- Closes the front of a sealed optical head and carries its windows; IP66.
- Shell: 144 × 118 mm outside, 8 mm corners, its end cut 18° off upright, with the top set back. Four M4 screws run along the head at x ±60, z ±51.
- A hood of the same outline, cut to the same slant, stands on the plate's front. The four M4 screws pass through it and clamp both; their heads bear in the hood, not on the plate.
- Gasket 1.5 mm thick, to be squeezed to 1.15.
- Datum: head centre line, seen from the front. Receiver axis at z −15; it needs 40 mm clear. Laser and pointer at x −9 and −36, camera at x 24, all at z 34.
- Glass: a round window 60 × 3 mm between two 2 mm O-rings squeezed to 1.6, under a ring with four M3 screws on a 69 mm circle; a bonded pane 96 × 23 × 2 mm.
- Window reflections must not return to the receiver.
- An M16 × 1.5 connector, 46 mm right and 38 below centre in the slanted plane.
- 200 a year.

With both windows parallel to the slanted plate, reflections leave at twice 18°, or 36° off the receiver's axis. No extra wedges are needed.

The plate is milled from 6061, 11 mm thick. The round window with its O-rings takes 6.2 mm, leaving a 4.8 mm ledge. The blind M3 holes end 2.7 mm short of the inside, so they cannot leak.

Seen along the beam, the 50 mm aperture is about 46 mm high because of the slant, more than the 40 asked. The upper pane lies in a recess 2.2 mm deep over an 86 × 14 mm slot that serves laser, pointer and camera together.

The outer edge and the four screw holes run along the head, not square to the plate, so they line up with the shell. A stop 1.15 mm high round each screw sets the gasket's squeeze whatever the torque. Two pockets 7 mm deep lighten the inside.

The model, in build123d:

```python
"""Bulkhead. Slanted, so that its windows throw no light back on the detector; its edge runs along the head, and four stops bear on the shell's end.

Drawn lying flat: inside on z = 0, outside up, x to the right as seen from the front, y up the slant; the head's centre line passes through the origin.
"""

from math import cos, radians, sin, tan
from build123d import *

PITCH = {3: 0.5, 4: 0.7, 5: 0.8, 8: 1.25, 9.525: 1.588}
CLEARANCE = {3: 3.4, 4: 4.5, 5: 5.5, 8: 9.0}
RUN_OUT = 3
LEAD_IN = 0.5
SOCKET_THREAD = 16
POCKET_R = 7
HEAD_W = 144
HEAD_H = 118
HEAD_R = 8
SLANT = 18
PORTS = (120, 102)
HEAD_GASKET_SET = 1.15
PORT_STOP_D = 6.5
GLASS_T = 2
GLASS_PLAY = 0.3
BULKHEAD_T = 11
BULKHEAD_POCKETS, BULKHEAD_POCKET_DEPTH = (((-51, -10), (20, 56)), ((51, -3), (20, 42))), 7
MAIN_WINDOW_Y = -17.5
MAIN_WINDOW_D = 60
MAIN_WINDOW_T = 3
APERTURE_D = 50
WINDOW_CORD_SET = 1.6
WINDOW_RING_PCD = 69
TOP_WINDOW_Y, TOP_WINDOW, TOP_APERTURE = 34, (96, 23, 4), (86, 14, 5)
HEAD_INLET_AT = (46, -38)
UP, DOWN = (Align.CENTER, Align.CENTER, Align.MIN), (Align.CENTER, Align.CENTER, Align.MAX)
X = Vector(1, 0, 0)
Z = Vector(0, 0, 1)


def grid(w, d):
    """The four corners of a centred rectangle."""
    return [(sx * w / 2, sy * d / 2) for sx in (-1, 1) for sy in (-1, 1)]


def ring(pcd, count, start=0):
    """Points spaced evenly round a circle."""
    return [(pcd / 2 * cos(radians(start + k * 360 / count)), pcd / 2 * sin(radians(start + k * 360 / count))) for k in range(count)]


def level(points, z):
    return [(x, y, z) for x, y in points]


def facing(points, way):
    """A place at each point, with its Z along way."""
    return [Plane(origin=p, z_dir=way).location for p in points]


def holes(points, way, d, depth, point=False):
    """Holes into a face that looks along way; point: they end in the drill's cone."""
    with Locations(*facing(points, way)):
        Cylinder(d / 2, depth, align=DOWN, mode=Mode.SUBTRACT)
        if point:
            with Locations((0, 0, -depth)):
                Cone(0, d / 2, d / 2 * tan(radians(31)), align=DOWN, mode=Mode.SUBTRACT)


def sinks(points, way, d, small):
    """90 degree cones from d down to small."""
    with Locations(*facing(points, way)):
        Cone(small / 2, d / 2, (d - small) / 2, align=DOWN, mode=Mode.SUBTRACT)


def blind_threads(points, way, m, depth, run_out=RUN_OUT):
    """Tapped to depth, and drilled some pitches deeper."""
    holes(points, way, m, depth)
    holes(points, way, m - PITCH[m], depth + run_out * PITCH[m], point=True)


def seat(point, way, d, depth):
    """A bore with a lead-in."""
    holes([point], way, d, depth)
    sinks([point], way, d + 2 * LEAD_IN, d)


SLANT_WAY = Vector(0, cos(radians(SLANT)), sin(radians(SLANT)))


def port_stops(stretch):
    return grid(PORTS[0], PORTS[1] * stretch)


def glass_seat(size):
    return size[0] + 2 * GLASS_PLAY, size[1] + 2 * GLASS_PLAY, size[2] + GLASS_PLAY


ALONG_HEAD = Vector(0, -SLANT_WAY.Z, SLANT_WAY.Y)
WINDOW_SEAT_DEPTH = MAIN_WINDOW_T + 2 * WINDOW_CORD_SET
WINDOW_RING_SCREWS = ring(WINDOW_RING_PCD, 4, 45)
BULKHEAD_STOPS = [(x, y + HEAD_GASKET_SET / 2 * tan(radians(SLANT))) for x, y in port_stops(1 / SLANT_WAY.Y)]

along = Plane((0, 0, 0), x_dir=X, z_dir=ALONG_HEAD)
with BuildPart() as bulkhead:
    with BuildSketch(along):
        RectangleRounded(HEAD_W, HEAD_H, HEAD_R)
    extrude(amount=HEAD_H / 2, both=True)
    Box(2 * HEAD_W, 2 * HEAD_H, BULKHEAD_T, align=UP, mode=Mode.INTERSECT)
    with Locations(*BULKHEAD_STOPS):
        Cylinder(PORT_STOP_D / 2, HEAD_GASKET_SET, align=DOWN)
    with BuildSketch(along):
        with Locations(*grid(*PORTS)):
            Circle(CLEARANCE[4] / 2)
    extrude(amount=HEAD_H / 2, both=True, mode=Mode.SUBTRACT)
    with BuildSketch():
        for at, size in BULKHEAD_POCKETS:
            with Locations(at):
                RectangleRounded(*size, POCKET_R)
    extrude(amount=BULKHEAD_POCKET_DEPTH, mode=Mode.SUBTRACT)
    seat((0, MAIN_WINDOW_Y, BULKHEAD_T), Z, MAIN_WINDOW_D + GLASS_PLAY, WINDOW_SEAT_DEPTH)
    holes([(0, MAIN_WINDOW_Y, BULKHEAD_T)], Z, APERTURE_D, BULKHEAD_T)
    blind_threads([(x, MAIN_WINDOW_Y + y, BULKHEAD_T) for x, y in WINDOW_RING_SCREWS], Z, 3, 6)
    for size, depth in ((glass_seat(TOP_WINDOW), GLASS_T + 0.2), (TOP_APERTURE, BULKHEAD_T)):
        with BuildSketch(Plane.XY.offset(BULKHEAD_T)):
            with Locations((0, TOP_WINDOW_Y)):
                RectangleRounded(*size)
        extrude(amount=-depth, mode=Mode.SUBTRACT)
    holes(level([HEAD_INLET_AT], BULKHEAD_T), Z, SOCKET_THREAD, BULKHEAD_T)

result = bulkhead.part
```
